- The rigid core of a finger in a prosthetic hand. Index and middle finger use the same part, side by side on one pivot.
- Datum: the pivot axis; x toward the fingertips, y toward the palm, hand closed.
- Pivot sleeve: a hexagon 8.02 mm across flats and 3 mm long, its corners turned to 9 mm, which must drive the finger without play. Its angle is free, but alike in every finger and in the gear sector that shares the sleeve and the pin.
- A 4 mm pin, parallel to the pivot, 14.6 mm away at 28° from x, ties the two fingers together.
- A soft cover is pushed on from the tip and meets the thumb at (59, 62). It is about 9 mm thick; seen from the side it spans (45, 4) to (35, 17) at the middle joint, (63, 33) to (50, 37) beyond it, and (64, 58) to (56, 55) near the tip.
- Loads: 60 N of pinch; 163 N at the tip in a fall, square to the line from the pivot; sideways knocks.
- Sweat. 1000 a year.

The finger is a flat, bent lever that fits inside a soft cover, so I mill it as a 3 mm blade. Flat on both sides, it serves either finger.

The hardest case is the fall. At the bend the blade is about 10.5 mm deep, and the tip lies 53 mm beyond: 163 × 53 / (3 × 10.5² / 6) = about 160 MPa. Ordinary 6061 would bear that. Sideways, though, the blade is thin: with 56 mm of lever, 6061 would bend for good at about 75 N, 7075 at about 140 N. Hence 7075.

The outline follows the cover and stops at y = 50, so that about the last 13 mm of the fingertip are soft. Round the pivot it has a radius of 6.8 mm.

The hexagon is broached to 8 mm across flats from a 7.9 mm hole, with 0.5 mm corner radii, for a press fit on the sleeve. The pin's hole is reamed to 4 mm. The outline's edges are chamfered 0.3 mm so that the cover isn't cut. Gold anodising resists sweat.

The model, in CadQuery:

```python
"""Finger."""

import math
import cadquery as cq


def polar(r, angle, about=(0, 0)):
    return about[0] + r * math.cos(math.radians(angle)), about[1] + r * math.sin(math.radians(angle))


def bearing_of(a, b):
    return math.degrees(math.atan2(b[1] - a[1], b[0] - a[0]))


EDGE = 0.3
CROSS_R = 14.6
CROSS_ANGLE = 28
CROSS = polar(CROSS_R, CROSS_ANGLE)
BLADE = 3
PIVOT_D = 4
KEY_AF = 8
KEY_CORNER = 0.5
KEY_PILOT = 7.9
EAR_R = 6.8


def rounding(before, corner, after):
    """The arc (from, through, to) that rounds a corner (x, y, radius)."""
    here, size = cq.Vector(*corner[:2]), corner[2]
    a = (cq.Vector(*before[:2]) - here).normalized()
    b = (cq.Vector(*after[:2]) - here).normalized()
    half = a.getAngle(b) / 2
    back = size / math.tan(half)
    crown = here + (a + b).normalized() * (size / math.sin(half) - size)
    return [(p.x, p.y) for p in (here + a * back, crown, here + b * back)]


def ear(before, centre, r, after):
    """The arc (from, through, to) anticlockwise about centre, on its way from one corner to the next."""
    start = bearing_of(centre, before) + math.degrees(math.acos(r / math.dist(centre, before[:2])))
    sweep = (bearing_of(centre, after) - math.degrees(math.acos(r / math.dist(centre, after[:2]))) - start) % 360
    return [polar(r, start + k * sweep / 2, centre) for k in (0, 1, 2)]


def seat(at, d, z0, z1, lead=EDGE):
    """The room of a bore along z, with a lead-in at either end."""
    r = d / 2
    return (
        cq.Workplane("XZ")
        .polyline([(0, z0), (r + lead, z0), (r, z0 + lead), (r, z1 - lead), (r + lead, z1), (0, z1)])
        .close()
        .revolve(360, (0, 0), (0, 1))
        .translate((*at, 0))
    )


FINGER = [(42.4, 5.8, 2), (61, 33.5, 3), (61.5, 50.5, 1), (55.3, 48, 1), (52.5, 35, 5), (36, 14.4, 5), (14.5, 11.9, 10)]


def key_room():
    """The room of the finger's hexagon, with its lead-ins."""
    return (
        cq.Workplane("XY")
        .polygon(6, KEY_AF / math.cos(math.radians(30)))
        .extrude(BLADE)
        .edges("|Z")
        .fillet(KEY_CORNER)
        .union(seat((0, 0), KEY_PILOT, 0, BLADE))
    )


def blade(corners):
    start, through, end = ear(corners[-1], (0, 0), EAR_R, corners[0])
    outline = cq.Workplane("XY").moveTo(*start).threePointArc(through, end)
    for before, corner, after in zip([end, *corners], corners, [*corners[1:], start]):
        first, crown, last = rounding(before, corner, after)
        outline = outline.lineTo(*first).threePointArc(crown, last)
    return outline.close().extrude(BLADE).faces("|Z").edges().chamfer(EDGE)


result = blade(FINGER).cut(key_room()).cut(seat(CROSS, PIVOT_D, 0, BLADE))
```
